This beam holds the two rubber blades that gather dirty water behind a floor scrubber. Datum is the centre of the suction port in its top face, y rearward.

- Front blade, 3 thick: on an arc of R 451 about y = -474. M5 screws at ±8, 26 and 44 degrees.
- Rear blade, 4 thick: on an arc of R 409 about y = -386. M5 screws at ±8, 22, 36 and 50 degrees.
- Both rows of screws lie 24 below the top; the lips reach 62 below it.
- Suction tube: 38.1 outside, bonded in.
- Carrying yoke on top: two M8 hand knobs at (±90, -9).
- End plates with guard rollers on top: M6 at (±233, -70) and (±291, -115).

A foot may press with 700 N near one end. Staff handle the beam with wet hands. 300 a year.

The two arcs leave a crescent, 46 mm wide at the port and about 10 at the tips. Milled from plate, it would need a block of 14 kg for a part of under 3 kg. I sand-cast it in A356 and mill the top and the two blade seats, where flatness and the curve matter.

It is 38 mm high. That puts its underside 24 above the lips, and the space between the blades becomes the channel to the port. With 700 N some 210 mm outside a knob, the bending moment is 147 N m at the knob. About half of it reaches the port, where the least metal is left, and gives some 30 MPa.

The port is 30 through, with a seat of 38.25 x 12 for the tube. All threads are blind, so neither air nor water leaks along a screw. The outer edges of the top and the underside are chamfered 0.3 for the hands. So are the four upright edges at the tips and the port's lower rim, where fingers clear out dirt: left sharp, they could cut a wet hand. The beam is powder-coated, with the threads and the tube's seat masked: a coat of some 0.08 would fill the 0.075 that the tube has on each side.

The part in build123d (millimetres):

```python
"""Squeegee beam. The brief's datum, the port's centre in the top face, lies at (0, 283, 94) here."""

from math import acos, cos, radians, sin, sqrt, tan
from build123d import *

BREAK = 0.3  # of cut edges that a hand meets
FRONT_ARC, REAR_ARC, BEAM_END, BEAM_Z = (-191, 451), (-103, 409), 49, (56, 94)  # arcs: y of the centre, radius of the seat
BLADE_SCREW_Z = 70
FRONT_SCREWS, REAR_SCREWS_AT = (8, 26, 44), (8, 22, 36, 50)
PORT_Y, PORT_D, KNOB_AT = 283, 30, (90, 274)
END_SCREWS = ((233, 213), (291, 168))
PIPE_D = 38.1
CUT = Mode.SUBTRACT
SIDES = (1, -1)


def path(points, close=True):
    """Lines through (u, v) or (u, v, corner radius)."""
    spots = [Vector(p[0], p[1]) for p in points]
    corners = []
    for k, (p, spot) in enumerate(zip(points, spots)):
        if len(p) < 3:
            corners.append((spot, None, spot))
            continue
        a, b = (spots[k - 1] - spot).normalized(), (spots[(k + 1) % len(spots)] - spot).normalized()
        half = acos(a.dot(b)) / 2
        corners.append((spot + a * (p[2] / tan(half)), spot + (a + b).normalized() * (p[2] / sin(half) - p[2]), spot + b * (p[2] / tan(half))))
    edges = []
    for k, (start, middle, end) in enumerate(corners):
        if middle is not None:
            edges.append(Edge.make_three_point_arc(start, middle, end))
        following = corners[(k + 1) % len(corners)][0]
        if (close or k + 1 < len(corners)) and (following - end).length > 1e-6:
            edges.append(Edge.make_line(end, following))
    return Wire(edges)


def outline(points):
    face = Face(path(points))
    return face if face.normal_at().Z > 0 else -face


def level(z):
    return Plane.XY.offset(z)


def prism(face, plane, depth):
    return Solid.extrude(plane * face, plane.z_dir * depth)


def rod(d, start, way, length):
    return Solid.make_cylinder(d / 2, length, Plane(start, z_dir=way))


def facing(point, way, x_dir=None):
    """A place whose z axis points along way."""
    return Plane(point, x_dir=x_dir, z_dir=way).location


def spun(profile):
    """A solid of revolution about z from (radius, z) corners."""
    return Solid.revolve(Plane.XZ * outline(profile), 360, Axis.Z)


def blind_hole(d, drill, tapped, drilled):
    """A tapped hole along +z, with the drill's point."""
    return spun([(0, -1), (d / 2, -1), (d / 2, tapped), (drill / 2, tapped), (drill / 2, drilled), (0, drilled + 0.3 * drill)])


def on_arc(arc, angle, out=0, z=BLADE_SCREW_Z):
    """A plane on a blade seat, at an angle from the centre line; its normal points away from the arc's centre."""
    way = Vector(sin(radians(angle)), cos(radians(angle)), 0)
    return Plane(Vector(0, arc[0], z) + way * (arc[1] + out), x_dir=(-way.Y, way.X, 0), z_dir=way)


def beam_plan(grow=0):
    """A crescent between the two blade seats."""
    (y0, r0), (y1, r1) = FRONT_ARC, REAR_ARC
    end = radians(BEAM_END) + grow / r0
    reach = (y1 - y0) * cos(end) + sqrt((r1 + grow) ** 2 - ((y1 - y0) * sin(end)) ** 2)
    tip = lambda s, r: Vector(s * r * sin(end), y0 + r * cos(end))
    front, rear = r0 - grow, Vector(0, y1 + r1 + grow)
    return Face(Wire([Edge.make_three_point_arc(tip(-1, front), (0, y0 + front), tip(1, front)), Edge.make_line(tip(1, front), tip(1, reach)), Edge.make_three_point_arc(tip(1, reach), rear, tip(-1, reach)), Edge.make_line(tip(-1, reach), tip(-1, front))]))


SPIGOT_SEAT, SPIGOT_BORE = 12, PIPE_D + 0.15  # the spigot is bonded in
BEAM_TAPS = [*((on_arc(FRONT_ARC, s * a).origin, on_arc(FRONT_ARC, s * a).z_dir, 5, 4.2, 9, 12) for a in FRONT_SCREWS for s in SIDES),
             *((on_arc(REAR_ARC, s * a).origin, -on_arc(REAR_ARC, s * a).z_dir, 5, 4.2, 11.5, 13.5) for a in REAR_SCREWS_AT for s in SIDES),
             *((Vector(s * x, y, BEAM_Z[1]), Vector(0, 0, -1), 6, 5, 12, 15) for x, y in END_SCREWS for s in SIDES),
             *((Vector(s * KNOB_AT[0], KNOB_AT[1], BEAM_Z[1]), Vector(0, 0, -1), 8, 6.8, 17, 21) for s in SIDES)]

with BuildPart() as beam:
    add(prism(beam_plan(), level(BEAM_Z[0]), BEAM_Z[1] - BEAM_Z[0]))
    chamfer(beam.edges().filter_by(Axis.Z), BREAK)  # the upright edges at the tips
    chamfer(beam.edges().filter_by(Plane.XY), BREAK)
    add(rod(PORT_D, (0, PORT_Y, BEAM_Z[0]), (0, 0, 1), 50), mode=CUT)
    rim = PORT_D / 2 + BREAK
    add(Pos(0, PORT_Y, BEAM_Z[0]) * spun([(0, -1), (rim + 1, -1), (0, rim)]), mode=CUT)  # a countersink breaks the port's lower rim
    add(rod(SPIGOT_BORE, (0, PORT_Y, BEAM_Z[1] - SPIGOT_SEAT), (0, 0, 1), 20), mode=CUT)
    add([blind_hole(*sizes).moved(facing(at, way)) for at, way, *sizes in BEAM_TAPS], mode=CUT)

result = beam.part
```
